An oil-filled gearcase has an assembly opening in its base, 132 x 112 mm with 8 mm corner radii, that needs a removable cover. The cover lies in a recess 164 x 144 mm with 24 mm corner radii, whose floor is 8.5 mm above the machine bed, with a seal about 0.85 mm thick when squeezed; cover and screw heads must stay clear of the bed. M5 threads wait in the rim, from the opening's centre, at x ±24, y ±63; x ±69, y ±58; and x ±73, y 0. It holds back only some 90 mm depth of oil, without pressure, and 400 are made yearly.

Under 90 mm of oil the pressure is below 1 kPa, so strength asks almost nothing. What the cover must do is press a soft seal evenly between screws up to 58 mm apart, and that takes stiffness. A flat 4 mm plate of S235 gives it without ribs or folds.

Thickness also has an upper limit. Seal, plate and a 2.75 mm button head use 7.6 of the 8.5 mm, which leaves 0.9 mm above the bed.

The outline is 162 x 142 mm, a rim 15 mm wide round the opening with 1 mm of play in the recess. Ten 5.5 mm holes pass the M5 screws with room for the tolerance of cutting. Laser cutting makes outline and holes in one go; the plate is then deburred, so that no edge cuts the seal, and painted.

The part in CadQuery (millimetres):

```python
"""Bottom plate."""

import cadquery as cq

HATCH = (132, 112)
HATCH_R = 8
PLATE_RIM = 15
PLATE_T = 4
PLATE_HOLE = 5.5
PLATE_SCREWS = [(i * x, y) for i in (-1, 1) for x, y in ((24, -63), (69, -58), (73, 0), (69, 58), (24, 63))]
thickness = PLATE_T

plate = (
    cq.Workplane("XY")
    .rect(HATCH[0] + 2 * PLATE_RIM, HATCH[1] + 2 * PLATE_RIM)
    .extrude(thickness)
    .edges("|Z")
    .fillet(HATCH_R + PLATE_RIM)
    .faces(">Z")
    .workplane(origin=(0, 0, thickness))
    .pushPoints(PLATE_SCREWS)
    .hole(PLATE_HOLE)
)

result = plate
```
